We need the top frame of a frying basket, 4,000 a year. It holds the mouth of a woven-mesh box in shape and takes the pull of the handle.

Take the centre of the box's mouth as datum. The mesh measures 210 x 190 mm over its outside, and the frame goes round it. At each 190 mm end, two upright wires come up from below and end under the frame, 35 mm either side of the middle. The handle's two wires cross the outside of one end, 8 mm either side of the middle.

The full basket weighs 25 N, and its middle lies 112 mm inside those wires. The handle's feet are fixed 123 mm lower, so when the basket is lifted the handle pulls the frame outwards with 23 N.

It must pass a pan mouth 238 mm wide, and it lives in frying oil at up to 190 °C and in the dishwasher.

The handle's pull decides the wire. Taking the end as a beam between stiff corners, 23 N × 194 mm / 8 = 0.56 N·m. In 4 mm wire that is 89 N/mm²; in 3 mm wire it would be 210, which is about where soft 304 yields. The corners do give a little, so the frame needs the margin of 4 mm.

The frame is a plain rectangle of 304 stainless wire, which stands hot oil and detergent. It measures 210 x 190 mm inside, so it lies against the mesh all round and can be spot-welded to it. Outside it is 218 x 198 mm.

The corners are bent to 6 mm on the centre line. The two ends meet in the middle of one end, on a straight, where they can be butt-welded away from the bends.

The part in CadQuery (millimetres):

```python
"""Basket rim."""

import cadquery as cq

BASKET_L = 210
BASKET_W = 190
FRAME_D = 4
WIRE_R = 6


def hoop(out):
    """A hoop that lies so far outside the basket's mesh, with its ends butted at the back."""
    x, y = BASKET_L / 2 + out, BASKET_W / 2 + out
    r = WIRE_R
    return (
        cq.Workplane("XY")
        .moveTo(-x, 0.05)
        .lineTo(-x, y - r)
        .tangentArcPoint((r, r))
        .lineTo(x - r, y)
        .tangentArcPoint((r, -r))
        .lineTo(x, -y + r)
        .tangentArcPoint((-r, -r))
        .lineTo(-x + r, -y)
        .tangentArcPoint((-r, r))
        .lineTo(-x, -0.05)
        .wire()
    )


RIM_PATH = hoop(FRAME_D / 2)

d = FRAME_D

result = (
    cq.Workplane("ZX", origin=(-(BASKET_L + d) / 2, 0.05, 0))
    .circle(d / 2)
    .sweep(RIM_PATH)
)
```
